Front half of a toy robot's right upper arm, with its shoulder armour. x runs outward from the robot's middle; y up and z forward from the shoulder axis. The back half meets it at z 0.

- Torso: a 28.25 mm bore from x 42.9 outward holds the arm, which swings 175 degrees. The chest reaches x 50.5.
- Arm hanging, the torso's stop faces up at y -5, from z 16.2 forward and x 38.2 outward. Pushing the hand gives 2.5 N m against it.
- Drive: a 6.6 mm square shaft, corner forward, ends at x 46.
- Six 0.9 mm wires pass the shoulder beside it.
- Forearm, rigidly held: centre x 84.6, y -53.9. It clears an 11.9 mm radius. Beyond that, to 14.7 mm each side, are diamond slots 8.6 high and 12.7 deep, the inner one 4.5 lower.
- Two 8.8 mm lenses face forward and up at x 59, y 15.6 and 25.4.
- 100,000 a year.

Splitting the arm through the shoulder axis lets the wires be laid in, and forms the journal and the shaft's hole without a side core. This half is ABS, 1.8 mm thick, and everything on it draws forward.

The shoulder end is half a 28 mm journal. A 32 mm flange inside the torso keeps the arm from being pulled out. Half of the square is cut in the collar as a V, so the shaft drives without a screw, and a 4.2 mm groove beside it takes the wires.

The stop load decides the lug on the flange. It is 10 mm wide, 3.4 thick and reaches 21.5 mm out, so it meets the stop at a mean radius of 18.9 mm with 2.5 / 0.0189 = 130 N. That bends its root by about 7 MPa.

At the elbow, a ball of 11.6 mm radius carries two half-diamond keys that fill the slots and fix the angle. Three 2.6 mm screws from behind close the arm. Ribs tie their posts to the walls, so that the posts take shear between the halves.

The part in CadQuery (millimetres):

```python
"""Right upper arm front. It is drawn with z forward and mirrored in the last line: in the result z runs backward from the shoulder axis, and x and y are as in the brief."""

import math
import cadquery as cq

ARM_X = 66  # where the upper arm's line leaves the shoulder axis
ARM_SPLAY = 19
UPPER_ARM = 57
WALL = 1.8
RIB = 1.3
DRAFT = 1.5
PIN_DRAFT = 0.6  # bosses, ribs and cores
SPIGOT = 1.2  # a screw boss enters its mate so far
BIG = (2.6, 8, 4.9, 2.1, 2.1)


def tan(angle):
    return math.tan(math.radians(angle))


def polar(radius, angle, centre=(0, 0)):
    return centre[0] + radius * math.cos(math.radians(angle)), centre[1] + radius * math.sin(math.radians(angle))


def oblong(x0, x1, y0, y1, r=0):
    return [(x0, y0, r), (x1, y0, r), (x1, y1, r), (x0, y1, r)]


def enclosed(faces):
    """The solid inside a closed set of faces."""
    return cq.Solid.makeSolid(cq.Shell.makeShell(faces)).fix()


def flat_face(edges):
    return cq.Face.makeFromWires(cq.Wire.assembleEdges(edges))


ROUND = [(1, 0), (1, 0.33), (0.866, 0.63), (0.63, 0.866), (0.33, 1), (0, 1)]  # poles of a quarter section, fullness 0
SQUARE = [(1, 0), (1, 0.7), (1, 0.98), (0.98, 1), (0.7, 1), (0, 1)]  # and fullness 1
FAIR = 0.15  # how closely a body follows its rows
LOFTED = 12  # steps of the loft along each span


def faired(rows, count=160):
    """Close rows on curves that pass through the given ones and never overshoot them."""
    steps = [math.dist(a[:4], b[:4]) for a, b in zip(rows, rows[1:])]
    rates = [[(v - u) / h for u, v in zip(a, b)] for a, b, h in zip(rows, rows[1:], steps)]
    slopes = [rates[0], *([2 * p * q / (p + q) if p * q > 0 else 0 for p, q in zip(a, b)] for a, b in zip(rates, rates[1:])), rates[-1]]
    out = []
    for i in range(count + 1):
        s, k = i * sum(steps) / count, 0
        while k < len(steps) - 1 and s > steps[k]:
            s, k = s - steps[k], k + 1
        t, h = s / steps[k], steps[k]
        out.append([(1 + 2 * t) * (1 - t) ** 2 * a + t * (1 - t) ** 2 * h * p + t * t * (3 - 2 * t) * b + t * t * (t - 1) * h * q
                    for a, b, p, q in zip(rows[k], rows[k + 1], slopes[k], slopes[k + 1])])
    return out


def walled(rows, wall, base):
    """The rows one wall further in; further out if wall is negative."""
    out = []
    for row in rows:
        near = [(r, math.sqrt(wall ** 2 - (r[0] - row[0]) ** 2)) for r in rows if abs(r[0] - row[0]) < abs(wall)]
        low, high, top = (s * min(s * r[i] - d for r, d in near) if wall > 0 else s * max(s * r[i] + d for r, d in near) for i, s in ((1, -1), (2, 1), (3, 1)))
        if rows[0][0] + wall <= row[0] <= rows[-1][0] - wall and high - low > 2.5 and top - base > 2:
            out.append([row[0], low, high, top, row[4]])
    return out


def spans(sections, run, a, b):
    """Cubic spans from section a to section b, each as four sections of poles, that meet without a crease."""
    def handle(k, reach):
        before, after = max(k - 2, 0), min(k + 2, len(run) - 1)
        return [v + (q - p) * reach / (run[after] - run[before]) for v, p, q in zip(sections[k], sections[before], sections[after])]

    def miss(k):
        t = (run[k] - run[a]) / (run[b] - run[a])
        return max(abs((1 - t) ** 3 * p + 3 * t * (1 - t) * ((1 - t) * q + t * r) + t ** 3 * s - v) for p, q, r, s, v in zip(*poles, sections[k]))

    third = (run[b] - run[a]) / 3
    poles = [sections[a], handle(a, third), handle(b, -third), sections[b]]
    worst = max(range(a + 4, b - 3), key=miss, default=None)
    return [poles] if worst is None or miss(worst) < FAIR else spans(sections, run, a, worst) + spans(sections, run, worst, b)


def between(span, t):
    """The section at t, from 0 to 1, along a cubic span."""
    return [(1 - t) ** 3 * p + 3 * t * (1 - t) ** 2 * q + 3 * t * t * (1 - t) * r + t ** 3 * s for p, q, r, s in zip(*span)]


def outline(section):
    """The edges of a section: two quarters over the crown, and the chord along the base."""
    points = [cq.Vector(*section[k:k + 3]) for k in range(0, len(section), 3)]
    return [cq.Edge.makeBezier(points[:len(ROUND)]), cq.Edge.makeBezier(points[len(ROUND):]), cq.Edge.makeLine(points[-1], points[0])]


def body(rows, wall=0, base=0, along="Y"):
    """A smooth half body through rows (station, from, to, height, fullness), standing on z = base. With wall: the room inside it."""
    rows = faired(rows)
    if wall:
        base -= wall > 0
        rows = walled(rows, wall, base)
    run = [0]
    for a, b in zip(rows, rows[1:]):
        run.append(run[-1] + math.dist(a[:4], b[:4]))
    middle, reach = (rows[0][0] + rows[-1][0]) / 2, (rows[-1][0] - rows[0][0]) / 2
    sections = []
    for station, low, high, top, full in rows:
        half, lean = (high - low) / 2, tan(DRAFT) * (top - base)
        quarter = [(a + (c - a) * full, b + (d - b) * full) for (a, b), (c, d) in zip(ROUND, SQUARE)]
        poles = [(low + half + side * u * (half - min(lean, half / 2) * v), station - lean * v * (station - middle) / reach, base + (top - base) * v) for side in (1, -1) for u, v in quarter[::side]]
        sections.append([value for x, y, z in poles for value in ((y, x, z) if along == "X" else (x, y, z))])
    crown = []
    for span in spans(sections, run, 0, len(run) - 1):
        piece = cq.Solid.makeLoft([cq.Wire.assembleEdges(outline(between(span, k / LOFTED))) for k in range(LOFTED + 1)])
        crown += [face.copy() for face in piece.Faces() if face.geomType() != "PLANE" and face.Center().z > base + 0.01]
    ends = [outline(section) for section in (sections[0], sections[-1])]
    rims = [e for face in crown for e in face.Edges() if abs(e.positionAt(0.5).z - base) < 1e-4]
    lids = [flat_face(end) for end in ends]
    return enclosed([*crown, *lids, flat_face(rims + [end[-1] for end in ends])])


def contour(points, inset, level):
    """An outline of corners (x, y, radius), drawn in by inset and laid on level: a height, or a function of x and y."""
    spots = [cq.Vector(p[0], p[1], 0) for p in points]
    way = math.copysign(1, sum(a.cross(b).z for a, b in zip(spots, spots[1:] + spots[:1])))
    lift = lambda p: cq.Vector(p.x, p.y, level(p.x, p.y) if callable(level) else level)
    corners = []
    for k, point in enumerate(points):
        a, b = (spots[k] - spots[k - 1]).normalized(), (spots[(k + 1) % len(spots)] - spots[k]).normalized()
        tip = spots[k] + cq.Vector(0, 0, way).cross(a + b) * (inset / (1 + a.dot(b)))
        if len(point) > 2 and point[2]:
            radius, half = max(point[2] - inset * math.copysign(1, way * a.cross(b).z), 0.3), math.acos(a.dot(b)) / 2
            leg = radius * math.tan(half)
            corners.append([tip - a * leg, tip + (b - a).normalized() * (radius / math.cos(half) - radius), tip + b * leg])
        else:
            corners.append([tip])
    edges = []
    for corner, after in zip(corners, corners[1:] + corners[:1]):
        edges += [cq.Edge.makeThreePointArc(*map(lift, corner))] if len(corner) > 1 else []
        edges.append(cq.Edge.makeLine(lift(corner[-1]), lift(after[0])))
    return edges


def pad(points, foot, top, bevel=0, draft=DRAFT):
    """A drafted block on an outline, with a bevel round its top."""
    high = max(abs((top(*p[:2]) if callable(top) else top) - (foot(*p[:2]) if callable(foot) else foot)) for p in points)
    lean = high * tan(draft)
    rings = [contour(points, 0, foot)]
    if bevel:
        rings.append(contour(points, lean, (lambda x, y: top(x, y) - bevel) if callable(top) else top - bevel))
    rings.append(contour(points, lean + (max(bevel, 0.1) if bevel else 0), top))
    faces = [flat_face(rings[0]), flat_face(rings[-1])]
    for a, b in (pair for low, up in zip(rings, rings[1:]) for pair in zip(low, up)):
        a0, a1, b0, b1 = a.startPoint(), a.endPoint(), b.startPoint(), b.endPoint()
        flat = a.geomType() == "LINE" and abs((a1 - a0).cross(b0 - a0).normalized().dot(b1 - a0)) < 1e-7
        faces.append(cq.Face.makeFromWires(cq.Wire.makePolygon([a0, a1, b1, b0], close=True)) if flat else cq.Face.makeRuledSurface(a, b))
    return enclosed(faces)


def rib(points, top, foot=-2):
    """A rib or block that hangs from the inside of a shell down to foot, and thickens toward the wall."""
    return pad(points, foot, top, draft=-PIN_DRAFT)


def post(at, d, z0, z1, draft=PIN_DRAFT):
    """A cone that is d across at z0 and widens toward z1; it narrows if draft is negative."""
    plane = cq.Plane((*at, z0), (0.8, 0.6, 0), (0, 0, 1))
    high = z1 - z0
    form = cq.Solid.makeCone(d / 2, d / 2 + high * tan(draft), high) if draft else cq.Solid.makeCylinder(d / 2, high)
    return form.moved(plane.location)


def turned(profile, origin=(0, 0, 0), axis=(1, 0, 0), seam=(0, 0, -1)):
    """A round body from (radius, distance) points along an axis."""
    plane = cq.Plane(origin, seam, cq.Vector(*seam).cross(cq.Vector(*axis)))
    points = [(0, profile[0][1])] * bool(profile[0][0]) + list(profile) + [(0, profile[-1][1])] * bool(profile[-1][0])
    return cq.Workplane(plane).polyline(points).close().revolve(360, (0, 0), (0, 1)).val()


def bore(at, d, start, end, along="X"):
    """A cylinder whose axis lies in the seam, at that y (or x), from start to end."""
    return turned([(d / 2, start), (d / 2, end)], *(((0, at, 0), (1, 0, 0)) if along == "X" else ((at, 0, 0), (0, 1, 0))))


def above(shape, size=400):
    """What lies above the seam."""
    return shape.intersect(cq.Workplane("XY").box(size, size, size, centered=(True, True, False)).val())


def height(form, x, y):
    """How high a form stands over a point of the seam."""
    line = cq.Edge.makeLine(cq.Vector(x, y, -1), cq.Vector(x, y, 60))
    return max(v.Z for v in line.intersect(form).Vertices())


def relief(points, form, foot=-1):
    """What lies inside an outline of a form that is a little larger than the shell: a raised panel."""
    return pad(points, foot, form.BoundingBox().zmax + 1, draft=0.8).intersect(form).Solids()


def spigots(sites, screw=BIG):
    return [post(at, 2 * screw[0] - 0.4, -SPIGOT, 1, 0) for at in sites]


def posts(sites, top, screw=BIG):
    return [post(at, 2 * screw[0] - 0.2, -2, top, 0.5) for at in sites]


def pilots(sites, form, screw=BIG, foot=-SPIGOT):
    """Pilot holes, cored up to the wall."""
    reach = lambda at: min(min(height(form, *polar(1.2, a, at)) for a in (0, 90, 180, 270)) - 2.2, foot + 10.5 * screw[4])
    return [post(at, screw[4], foot - 1, reach(at), -0.5) for at in sites]


def gussets(at, ways, reach, top, foot):
    """Ribs that tie a screw's post to the walls, so that it takes the shear between two shells."""
    return [rib(oblong(1.5, reach, -RIB / 2, RIB / 2), top, foot).moved(cq.Location((*at, 0), (0, 0, 1), way)) for way in ways]


def centred(rows):
    """Rows (station, half width, height, fullness) of a symmetric body."""
    return tuple((station, -half, half, top, full) for station, half, top, full in rows)


COLLAR_D, COLLAR_FLANGE, COLLAR_X, COLLAR_WALL = 28, 32, 38.6, 4  # the arm's journal
LUG_W = 10
LUG_T = 3.4
LUG_OUT = 21.5
HUB_SQUARE = 6.6
ELBOW = polar(UPPER_ARM, ARM_SPLAY - 90, (ARM_X, 0))
FIN = ((51, -33.5, 31, 31, 0.12), (53.5, -34.5, 33, 33, 0.12), (60, -33, 33.5, 33, 0.12), (64.5, -24, 33, 31.5, 0.13), (67, -14, 31, 27, 0.13))
CAP = ((57, -26, 22, 31, 0.2), (69, -25.5, 20.5, 30, 0.2), (84, -24, 11, 23.5, 0.2), (93, -22.5, 1.5, 16, 0.2), (98, -18, -6.5, 7, 0.2))
BICEPS = centred(((-42, 15, 15.5, 0.2), (-30, 15.5, 16.3, 0.2), (-12, 16, 17, 0.2)))
NECK = centred(((-UPPER_ARM, 11.4, 11.4, 0), (-51, 12.2, 12.4, 0), (-44, 13.6, 14, 0.05), (-36, 14, 14.5, 0.05)))
ELBOW_BALL, ELBOW_REACH, KEY_W, KEY_H, KEY_ROOT = 11.6, 14.6, 8.4, 6.2, 6.8
ELBOW_KEYS = ((1, 0), (-1, -4.5))  # the outer and the inner key: side and drop
LENS_X = 59
LENS_Y = (15.6, 25.4)
LENS_LEAN = 24
ARM_SCREWS = [(73, -4), (58, -24.5), (81.5, -33)]
ARM_GUSSETS = [((0, 90, 270), 25), ((180,), 6), ((0,), 12)]  # ways and reach from each screw
ARM_LEAD_Y, ARM_LEAD_D = 9, 4.2  # the forearm's loom is laid into the collar's seam, beside the hub
SPLAYED = cq.Location((ARM_X, 0, 0), (0, 0, 1), ARM_SPLAY)


def lens_face(x, y):
    return 16.6 - (y - LENS_Y[1]) * tan(LENS_LEAN)


def prism_x(points, x0, x1):
    """A bar along x with a section of (y, z) points."""
    return cq.Workplane("YZ", origin=(x0, 0, 0)).polyline(points).close().extrude(x1 - x0).val()


def elbow_key(drop):
    """Half the diamond section of a key on the elbow's ball."""
    return [(drop - KEY_W / 2, 0), (drop, KEY_H), (drop + KEY_W / 2, 0)]


def elbow_ball(r):
    plane = cq.Plane((*ELBOW, 0), (0, 0, -1), (1, 0, 0))
    return cq.Solid.makeSphere(r, cq.Vector(0, 0, 0), cq.Vector(0, 0, 1), -90, 90, 360).moved(plane.location)


def upper_arm_form():
    flange_x = COLLAR_X + COLLAR_WALL

    skin = body(FIN, along="X").fuse(body(CAP, along="X")).clean()
    skin = skin.cut(pad(oblong(45, 67.6, 9, 40), lens_face, 50, draft=-20)).clean()
    skin = skin.fuse(pad(oblong(LENS_X - 6.6, LENS_X + 6.6, 9.3, 31.3, 4), 0, lambda x, y: lens_face(x, y) + 0.6, 0.5, draft=0.8)).clean()
    skin = skin.fuse(*relief([(70, 11), (80, 3), (90, -9), (101, -8), (90, 12), (70, 26)], body(CAP, -1.1, 0, "X"))).clean()  # shoulder plate
    skin = skin.fuse(*relief([(68.5, -11.5), (80, -14.5), (100, -13), (100, -29), (68.5, -29)], body(CAP, -0.8, 0, "X"))).clean()  # the cap's rim
    tab = pad(oblong(12.5, 16.2, -43, -32), 0, 5.5, 0.6)
    skin = skin.fuse(body(BICEPS).moved(SPLAYED), tab.moved(SPLAYED), tab.mirror("YZ").moved(SPLAYED)).clean()
    skin = skin.fuse(body(NECK).moved(SPLAYED), above(elbow_ball(ELBOW_BALL))).clean()
    collar = turned([(7, COLLAR_X - 0.4), (COLLAR_FLANGE / 2, COLLAR_X), (COLLAR_FLANGE / 2 - 0.1, flange_x - 0.25), (COLLAR_D / 2, flange_x), (COLLAR_D / 2, 55)])
    keys = [prism_x(elbow_key(drop), 0, side * ELBOW_REACH).moved(cq.Location((*ELBOW, 0))) for side, drop in ELBOW_KEYS]
    form = skin.fuse(above(collar), *keys).clean()
    studs = [post(at, 3.6, height(form, *at) - 1.5, height(form, *at) + 0.9, -20) for at in ((63.5, -1.6), (61.4, -5.3), (65.6, -5.3))]
    skin = form.fuse(pad(oblong(-5.5, 5.5, -41, -28), 10, 17.2, 0.6).moved(SPLAYED), *studs).clean()
    lug = pad(oblong(COLLAR_X + 0.05, COLLAR_X + 0.05 + LUG_T, -LUG_W / 2, LUG_W / 2), 13, LUG_OUT, 0.4, draft=0.5)
    skin = skin.fuse(lug, *spigots(ARM_SCREWS)).clean()

    room = body(FIN, WALL, 0, "X").fuse(body(CAP, WALL, 0, "X")).clean()
    room = room.cut(pad(oblong(45, 68.8, 7.6, 40), lambda x, y: lens_face(x, y) - WALL, 50, draft=-20)).clean()
    room = room.fuse(body(BICEPS, WALL).moved(SPLAYED)).clean()
    journal = turned([(0, flange_x - 0.9), (COLLAR_D / 2 - WALL, flange_x - 0.4), (COLLAR_D / 2 - WALL, 56)])
    room = room.fuse(body(NECK, WALL).moved(SPLAYED), elbow_ball(ELBOW_BALL - WALL - 0.3), journal).clean()
    room = room.cut(*posts(ARM_SCREWS, 40)).clean()
    room = room.cut(*[r for at, (ways, reach) in zip(ARM_SCREWS, ARM_GUSSETS) for r in gussets(at, ways, reach, 40, 4)]).clean()
    room = room.cut(*[rib(oblong(*sorted((s * KEY_ROOT, s * 15)), -UPPER_ARM - 12, -UPPER_ARM + 12), 16).moved(SPLAYED) for s in (-1, 1)]).clean()  # cheeks behind the keys
    diagonal = (HUB_SQUARE + 0.12) / math.sqrt(2)
    room = room.fuse(
        prism_x([(-diagonal - 1, -1), (diagonal + 1, -1), (0, diagonal)], COLLAR_X - 1, 50),
        bore(0, 6, -UPPER_ARM - 14, -UPPER_ARM, "Y").moved(SPLAYED),
        bore(ARM_LEAD_Y, ARM_LEAD_D, COLLAR_X - 1, 50),
    ).clean()
    room = room.fuse(*pilots(ARM_SCREWS, form)).clean()
    return skin, room


skin, room = upper_arm_form()
result = cq.Workplane(obj=skin.cut(room).clean().mirror("XY"))
```
